This shaft takes the crank's torque to a crushing roller. Measure from midway between its two bearings, positive toward the crank.

- Plain bearings, bore 12.2 mm and 17 mm wide, centred at ±95.5.
- Roller, bore 12.05, with its far end at -72. Slots 5.2 wide and 6 deep in that end take a 5 mm cross pin, which drives it.
- Gear, same bore, with its outer face at +72. A notch 4 mm deep there takes a parallel 3 mm cross pin, which only keeps it on.
- Crank arm from 172 to 182. Its D hole is 12.05 mm with a flat 4 mm from the axis, and it needs a shoulder to stop against.

A jam means 25 N m, from 152 N on a grip centred at 253. The gear adds about 1 kN sideways at 61. It gets wet with juice. 5,000 a year.

Bending governs. The grip's 152 N acts 158 mm outside the near bearing, so the shaft sees 24 N m, or 141 MPa on a 12 mm section. Torsion brings that to about 190 MPa, before the gear's push and the pin holes. Annealed 304 would yield near 200 MPa, so I specify cold-drawn 304 with a yield of 500 MPa.

The bar keeps one diameter over its whole 288 mm. It is cut, chamfered and cross-drilled, with no turned journals. The 5 mm hole is 36.35 mm from the far end and the 3 mm hole at 174.65 mm. Each pin then stands 0.15 mm off the floor of its slot or notch.

At the crank end a flat is milled 11 mm long and 3.95 mm from the axis. Where it stops, the remaining full round forms the arm's shoulder, and 1 mm of shaft shows beyond the arm.

The model, in CadQuery:

```python
"""Drive shaft."""

import cadquery as cq

RAIL = 25
CROSS_L = 160
HOLE_Y = 95.5
RAIL_Y = (CROSS_L + RAIL) / 2
GEAR_L = 17.5
GEAR_NOTCH = (4.2, 4)  # across the boss: wide, deep. Its pin only keeps the gear on; the dogs drive
HUB_L = 8.5
DOG_L = 5.5
ROLLER_L = 118
SLOT_DEPTH = DOG_L + 0.5
SHAFT_D, SHAFT_CHAMFER, SHAFT_PROUD = 12, 0.8, 1
SHAFT_PLAY = 0.05  # bright bar h9 is used as drawn, so rollers, gears and crank are cut to it
BORE = SHAFT_D + SHAFT_PLAY
ROLLER_PIN = 5
GEAR_PIN = 3
PIN_PLAY = 0.15  # each pin stands so far off the floor of its slot
BLOCK_W = 17
END_FLOAT = 0.8
THRUST_WASHER = (13, 20, 2)  # ISO 7092 M12
ARM_T = 10
ARM_Y = -172
CRANK_FLAT, CRANK_SEAT = 4, ARM_T + SHAFT_PROUD  # the D seat: its flat from the axis, its length
SHAFT_END = RAIL_Y + RAIL / 2
BLOCK_FACE = HOLE_Y - BLOCK_W / 2
SPACER_L = BLOCK_FACE - THRUST_WASHER[2] - (ROLLER_L + HUB_L + GEAR_L + END_FLOAT) / 2
WASHER_Y = BLOCK_FACE - SPACER_L - THRUST_WASHER[2]
ROLLER_FAR = WASHER_Y - END_FLOAT / 2
ROLLER_NEAR = ROLLER_FAR - ROLLER_L
GEAR_Y = ROLLER_NEAR - HUB_L
GEAR_PIN_Y = GEAR_Y - GEAR_L + GEAR_NOTCH[1] - PIN_PLAY - GEAR_PIN / 2
ROLLER_PIN_Y = ROLLER_FAR - SLOT_DEPTH + PIN_PLAY + ROLLER_PIN / 2
PINS = ((GEAR_PIN, GEAR_PIN_Y), (ROLLER_PIN, ROLLER_PIN_Y))
DRIVE_L, DRIVEN_L = SHAFT_END - ARM_Y + CRANK_SEAT, 2 * SHAFT_END + SHAFT_PROUD


def make_driven_shaft(length=DRIVEN_L):
    """From its far end, z = 0, toward the crank."""
    shaft = (
        cq.Workplane("XY")
        .circle(SHAFT_D / 2)
        .extrude(length)
        .edges("%CIRCLE")
        .chamfer(SHAFT_CHAMFER)
    )
    for d, y in PINS:
        pin = (
            cq.Workplane("YZ", origin=(0, 0, SHAFT_END - y))
            .circle(d / 2)
            .extrude(SHAFT_D, both=True)
        )
        shaft = shaft.cut(pin)
    return shaft


flat = cq.Workplane(
    "XY", origin=(0, CRANK_FLAT - SHAFT_PLAY, DRIVE_L - CRANK_SEAT)
).box(BORE, BORE, CRANK_SEAT, centered=(True, False, False))

result = make_driven_shaft(DRIVE_L).cut(flat)
```
